The saw arm of our harvester is an aluminium tube, 25 mm square with 1.5 mm walls. It hangs on a round shaft at its root. Design the piece inside the tube that joins the two.

Datum is the tube's end, x into the tube. The shaft is stainless steel, 11.95 mm across, lies on the tube's centreline and can reach 30 mm in. A 4 mm pin crosses tube and shaft at x = 15, square to one pair of walls. The tube's own holes for it are 4.2 mm, so they carry nothing.

The joint passes 9 N m of bending and up to 5.6 N m of twist, in both directions, without working loose. Humid outdoor air. Ten are needed each year.

Square outside and round inside, this is a short block milled from 6061-T6 bar. It matches the tube's metal, so the two do not corrode each other, and it can be bonded in.

It is 21.8 mm square in a 22 mm opening, which leaves 0.1 mm a side for adhesive. The long edges are rounded by 1 mm to clear the tube's corners. Twist passes from block to tube through the flats as well as the bond.

I use all 30 mm of the shaft's reach. Spread over that length, 9 N m presses on the 12 mm bore with at most 6 M/(L² d) = 5 MPa. Half the length would make it four times as much.

The bore is 0.05 mm wider than the shaft. Left dry, the shaft rocks about the pin by 0.05/30, or 0.1° each way, and bending in both directions works it loose. So it is degreased and bonded in over all 30 mm, with a retaining compound rated for a gap of 0.1 mm, and with its activator, since stainless steel sets it slowly. The compound fills the play. Even without the pin, 5.6 N m shears it with only 2 T/(π d² L) = 0.8 MPa, and such compounds hold several times that. It also keeps water out from between stainless steel and aluminium. The pin goes in before the compound sets; after that the joint no longer comes apart by hand.

The 4 mm cross hole at mid-length fits the pin closely, so the block takes the drive and the tube's loose holes do not. Beside the bore 4.9 mm of metal is left.

The model, in CadQuery:

```python
"""Roll plug."""

import cadquery as cq

AXLE_D = 12  # the 11.95 shaft is bonded in with retaining compound
CROSS_PIN = 4
ROLL_PIN_X = 127
UPPER_X = (112, 404)
PLUG_W = 21.8
ROLL_PLUG_L = 30

result = (
    cq.Workplane("XY")
    .box(ROLL_PLUG_L, PLUG_W, PLUG_W, centered=(False, True, True))
    .edges("|X")
    .fillet(1)
    .faces(">X")
    .workplane(origin=(0, 0, 0))
    .hole(AXLE_D)
    .faces(">Y")
    .workplane(origin=(ROLL_PIN_X - UPPER_X[0], 0, 0))
    .hole(CROSS_PIN)
)
```
